An RF tuning box inside a plasma cleaner is open at the top and needs a cover that screens it at 13.56 MHz. Taking the cover off must cut the RF power. Positions are from the middle of the box's opening.

- Box: 272 mm across and 162 mm front to rear, with 18 mm lips outward at front and rear. The lips have M3 threads at 0 and ±120 mm across, ±92 mm front to rear.
- Safety switch on the right wall's outside, 10.3 mm thick. Its plunger stands 141 mm across and 1.3 mm rearward, 1.75 mm above the rim, and has to be held level with it.
- Coil: 54 mm in diameter and 111 mm long, front to rear, its axis 20 mm left of the middle and its top 20 mm below the rim. Its warm air leaves upward.
- Headroom above the rim: 6 mm.
- 120 a year.

With 6 of headroom and ready-made lips on the box, a flat plate is enough. It is laser-cut from 2 mm 5052-H32 and never sees a press brake. It stays bare, because paint or anodising would insulate it from the lips and spoil the screen.

The plate measures 272 × 198 and so covers both lips. Six 3.4 holes meet their threads. Plate and low screw heads together stay under 4 high.

On the right a tongue 16 wide reaches 12 past the box. It passes over the 10.3 mm switch and presses the plunger down by 1.75. Once the lid is lifted the plunger rises, so no separate actuator can be forgotten or left in place.

Over the coil there are 21 slots of 28 × 3, in a field of 63 × 100. They open about 1,700 mm² for warm air. Even the longest opening is tiny against the wavelength of 22 m, so the screen still works.

The part in CadQuery (millimetres):

```python
"""Matching lid."""

import cadquery as cq

SIDES = (-1, 1)
CLEAR = {3: 3.4, 4: 4.5, 5: 5.5, 6: 6.6}
CASE = 500
PANEL_SET_BACK = 2
PANEL_OUT = CASE / 2 - PANEL_SET_BACK
CHAMBER_X = -126
RIM_PROUD = 8
RIM_Y = -PANEL_OUT - RIM_PROUD
CHAMBER_L = 214
CAP_Y = RIM_Y + CHAMBER_L
CAP_T = 18
CAP_OUT = CAP_Y + CAP_T
BOX_LEFT = -242
BOX_RIGHT = 30
BOX_REAR = 138
BOX_T = 2
BOX_LIP = 18
BOX_X = (BOX_LEFT + BOX_RIGHT) / 2
BOX_Y = (CAP_OUT + BOX_REAR) / 2
BOX_W = BOX_RIGHT - BOX_LEFT
BOX_L = BOX_REAR - CAP_OUT
LID_SCREWS = [(BOX_X + x, BOX_Y + s * (BOX_L / 2 + 11)) for x in (-120, 0, 120) for s in SIDES]
LID_SWITCH_Y = 52
LID_TONGUE = (12, 16)
SWITCH_PIN_X = 6.3

tongue = (
    cq.Workplane("XY")
    .box(2 * LID_TONGUE[0], LID_TONGUE[1], BOX_T, centered=(True, True, False))
    .edges("|Z")
    .fillet(3)
    .translate((BOX_W / 2, LID_SWITCH_Y + SWITCH_PIN_X - BOX_Y, 0))
)

lid = (
    cq.Workplane("XY")
    .box(BOX_W, BOX_L + 2 * BOX_LIP, BOX_T, centered=(True, True, False))
    .edges("|Z")
    .fillet(3)
    .union(tongue)
    .faces(">Z")
    .workplane(origin=(0, 0, 0))
    .pushPoints([(x - BOX_X, y - BOX_Y) for x, y in LID_SCREWS])
    .hole(CLEAR[3])
    .faces(">Z")
    .workplane(origin=(CHAMBER_X - BOX_X, 0, 0))
    .rarray(10, 36, 7, 3)
    .slot2D(28, 3, 90)  # vents over the coil
    .cutThruAll()
)

result = lid
```
